This panel is the outer left skin of a foam-insulated laboratory refrigerator, and it also encloses the cooling unit above the insulated box. From its lower front outer corner (x inward, y back, z up), the base's underside is at z = 0, the roof's top face at 1,710 mm and the top cover's at 1,988 mm, all with 20 mm flanges against the panel's inside; the back panel's outer face is at y = 794.4 mm, and a plastic strip round the door opening begins at x = 40.5 mm. The door's 10 mm magnetic seal closes on the front at x = 27 to 37 mm, M4 screws enter at x = 20, z = 1,976 (front) and x = 12, z = 1,845 and 1,976 (rear), and snap-in caps sit in front at x = 27.5, z = 11.5 and x = 26.5, z = 1,697. The door hangs on the right, but the cabinet is prepared for hanging it on the left too: the top hinge bracket, 5 mm thick, then passes the front on the roof's top face at x = 7 to 37 mm, and is lifted 8 mm to go in. An earth tab is welded to the panel's inside at y = 760, z = 1,775 mm, because the cooling unit has 230 V parts. It is wiped clean in rooms of 16 to 32 °C; 2,000 are needed a year.

The panel has to close the foam space, give the door magnet something to hold and stand free for 278 mm above the roof. I use 0.6 mm DC01 steel, because the magnet needs steel and the foam stiffens the thin sheet. It weighs 1.99 m × 0.856 m × 4.71 kg/m² = 8.0 kg.

The front edge turns in 40.5 mm. That brings it up to the plastic strip and 3.5 mm past the magnet's inner edge, so the whole magnet lies on steel. The rear edge turns in 20 mm, laps the back panel and takes its screws. Both flanges carry on above the roof, so they also stiffen the part that has no foam behind it. The hinge notch leaves only 6 mm of the front one at roof level, though, so there the front edge bends easily until the top cover is screwed on.

One section throughout needs only two straight bends on a folding machine; at 2,000 a year, about 4 km of section, the tools for roll forming would not pay. The screw holes, the two 5.6 mm cap holes and a 15 mm high notch in the front flange at roof level are punched first, in the flat. Powder coating gives the white, wipeable face; the earth tab is welded on first and masked.

The model, in OpenSCAD:

```openscad
// Left side, placed as in the refrigerator: x = 0 is the cabinet's middle, y = 0 its front
// and z = 0 the floor. The panel's lower front outer corner is at (-348.5, 0, 145).

$fn = 96;

WIDTH = 697;
DEPTH = 795;
TOP = 2133;
BASE = 145;
ROOF = 1855;
// skin gauge, inside radius and laps
SHEET = 0.6;
BEND = 1;
LAP = 20;
OPEN_W = 533;
BREAKER = 41.5;
X = WIDTH / 2;
IX = OPEN_W / 2;
CLEAR = 5;
M5_CLEAR = 5.6;
HINGE_X = 291.5;
HINGE_Z = 156.5;
HINGE_PITCH = 29.5;
FRONT_FLANGE = X - IX - BREAKER;
eps = 0.01;

BLANKS = [[-HINGE_X - HINGE_PITCH, 0, HINGE_Z], [-322, 0, 1842]];
COVER_FRONT = [[-X + LAP, 0, TOP - 12]];
CORNERS = [[-X + 12, DEPTH, TOP - 12]];
LAPS = [[-X + 12, DEPTH, 1990]];

module holes(places, d, reach = 12) {
    for (at = places)
        translate(at) rotate([90, 0, 0])
            cylinder(d = d, h = 2 * reach, center = true);
}

// Area bounded by one face of the folded sheet, with bends of radius r
module outline(r, length) {
    inset = BEND + SHEET;
    hull()
        for (x = [-X + inset, -X + length], y = [inset, DEPTH - inset])
            translate([x, y]) circle(r);
}

// Cross-section of the folded sheet, seen from above
module section() {
    length = FRONT_FLANGE + 10;
    intersection() {
        difference() {
            outline(BEND + SHEET, length);
            outline(BEND, length + 5);
        }
        union() {
            translate([-X - 1, -1]) square([FRONT_FLANGE + 1, DEPTH / 2 + 1]);
            translate([-X - 1, DEPTH / 2 - 1]) square([LAP + 1, DEPTH / 2 + 2]);
        }
    }
}

difference() {
    translate([0, 0, BASE]) linear_extrude(TOP - BASE) section();

    // for the top hinge bracket of a door hung on the left
    translate([6 - X, -eps, ROOF]) cube([FRONT_FLANGE, SHEET + 2 * eps, 15]);

    holes(BLANKS, M5_CLEAR);
    holes(concat(COVER_FRONT, CORNERS, LAPS), CLEAR);
}
```
